Customers plug their gripper's air and signals into the top of a robot's arm. This piece holds those connectors on a plastic cover. Coordinates are from the centre of the cover's window.

- Window: 112 × 54 mm. M4 brass inserts at (±63, ±29).
- To hold: two 4 mm air unions (thread M12 × 1, hexagon 14) and two 6 mm unions (M14 × 1, hexagon 17), with nuts behind.
- One 15-pin D-sub socket: cut-out 29.2 × 11.8 mm, fixed by M3 posts 33.3 mm apart that reach 4 mm below its 1 mm flange face, so 3 mm into the panel.
- An M4 earth screw, since the cover doesn't conduct.
- Everything behind must pass through the window.
- Plugs are pushed and pulled by hand, often.
- Indoors, IP20. Make 600 a year.

Hands push on this plate daily, and it must conduct to earth. I use 3 mm DC01 steel sheet, laser cut and painted. The thickness also gives the D-sub's M3 posts six turns of thread, so they need no nuts.

The plate is 140 × 72 mm. It overlaps the window by 14 mm at the ends and 9 mm at the sides, which covers the inserts at (±63, ±29) with Ø4.5 holes.

The D-sub sits at (−26, 0), on one half of the plate. The air unions stand on the other: Ø14.3 holes at (14, ±15) and Ø12.3 holes at (44, ±16). The 0.3 mm over the thread size lets them drop in. Set out like this, every nut behind the plate stays inside the 54 mm window, and the hexagons leave room for a spanner.

The earth screw takes the free place between the unions, at (29, 0). Paint under the earth lead's terminal would insulate it, and the plate could be left without an earth. So I have a Ø12 spot round this hole masked on the back before painting, and the terminal's Ø8 ring is clamped there on bare steel.

The model, in CadQuery:

```python
"""User panel."""

import cadquery as cq

CLEAR = {3: 3.4, 4: 4.5, 5: 5.5, 6: 6.6, 8: 9}
PANEL_T = 3


def both_sides(*points):
    return [(x, side * y) for x, y in points for side in (1, -1)]


def corners(x, y, middle=0):
    return both_sides((middle + x, y), (middle - x, y))


def shifted(points, x):
    return [(u + x, v) for u, v in points]


LID_R = 6
PANEL_PLAY = 0.3
PANEL = (140, 72)
PANEL_SCREWS = corners(63, 29)
PANEL_AIR, PANEL_DSUB, PANEL_EARTH = {4: both_sides((44, 16)), 6: both_sides((14, 15))}, (-26, 0), (29, 0)
AIR_THREAD = {4: 12, 6: 14}
DSUB_PITCH = 33.3
DSUB_CUT = (29.2, 11.8)


def top(body):
    return body.faces(">Z").workplane(origin=(0, 0, PANEL_T))


def drill(body, points, d):
    return top(body).pushPoints(points).hole(d)


def d_shape(width, height):
    """The outline of a D-sub."""
    return cq.Sketch().trapezoid(width, height, 80).vertices().fillet(height / 4)


def dsub_screws(at):
    return shifted([(-DSUB_PITCH / 2, at[1]), (DSUB_PITCH / 2, at[1])], at[0])


def user_cutouts(body, air, dsub):
    """Holes for four bulkhead unions and a DA-15 socket in a panel."""
    for tube, points in air.items():
        body = drill(body, points, AIR_THREAD[tube] + PANEL_PLAY)
    body = top(body).center(*dsub).placeSketch(d_shape(*DSUB_CUT)).cutBlind(-PANEL_T)
    return drill(body, dsub_screws(dsub), 3)


panel = cq.Workplane("XY").box(*PANEL, PANEL_T, centered=(True, True, False)).edges("|Z").fillet(LID_R)
panel = drill(panel, [*PANEL_SCREWS, PANEL_EARTH], CLEAR[4])  # the back, z = 0, is masked from paint 12 mm across round PANEL_EARTH
panel = user_cutouts(panel, PANEL_AIR, PANEL_DSUB)

result = panel
```
